- Gives an electric box's lid gasket a continuous seat.
- Datum: centre of the box's mouth; x across, y up.
- The box is folded from 1.2 mm steel, 380 wide and 400 high. Its sides fold outward at the mouth, top and bottom fold 16 inward, so the rim is broken at the corners.
- Cabinet posts beside the mouth leave 387 clear.
- The lid is 384 x 398. Its rim must land on the seat. Inside the rim lies a sponge gasket, 379 x 393 outside and 354 x 368 inside.
- Eight 4.8 tapping screws hold the lid: at x ±183, y ±105 and at x ±105, y ±190. They are undone at every inspection. Behind the four at y ±190 the box's folds have 6.6 clearance holes.
- A switchgear plate 352 wide goes in through the mouth afterwards.
- Dust and oil mist must stay out. 400 a year.

A folded rim with open corners can't seal, so a separate flat ring bridges it. It is cut by laser in one piece from DC01, so the gasket meets no joint. It is welded all round to the box, which also closes the corners at the mouth, and is coated with it. The box's four corner seams, from the mouth to the back, need welds of their own.

Outside it measures 385 x 400 mm: 1 mm clear of each post, and just larger than the lid's rim, which stops on it. The weld along each side lies in that 1 mm, where a common bead of 1.5 mm would meet the post: before coating it must be ground back to 0.7 mm from the ring's edge, and no higher than its face. The opening is 354 x 368 mm, the gasket's own inside size. The 352 mm switchgear plate passes with 1 mm each side.

The sheet is 1.5 mm, a little thicker than the box, because the screws hold in this ring alone. Their pilot holes are 3.7 mm.

CAD program (CadQuery, mm):

```python
"""Box frame. Welded all round on the box's mouth, it gives the gasket one flat seat."""

import cadquery as cq

BOTH = (-1, 1)
SHEET_PILOT = 3.7
BOX_H = 400
BOX_FRAME_W, BOX_FRAME_T, BOX_OPENING = 385, 1.5, (354, 368)
LID_SCREW_AT = 105


def grid(xs, ys):
    return [(x, y) for x in xs for y in ys]


LID_SCREWS = grid([s * (BOX_OPENING[0] / 2 + 6) for s in BOTH], (-LID_SCREW_AT, LID_SCREW_AT)) + grid((-LID_SCREW_AT, LID_SCREW_AT), [s * (BOX_OPENING[1] / 2 + 6) for s in BOTH])

opening = cq.Workplane("XY").rect(*BOX_OPENING).extrude(BOX_FRAME_T).edges("|Z").fillet(4)

frame = (
    cq.Workplane("XY")
    .rect(BOX_FRAME_W, BOX_H)
    .extrude(BOX_FRAME_T)
    .edges("|Z")
    .fillet(1)
    .cut(opening)
    .faces(">Z")
    .workplane(origin=(0, 0, 0))
    .pushPoints(LID_SCREWS)
    .hole(SHEET_PILOT)
)

result = frame
```
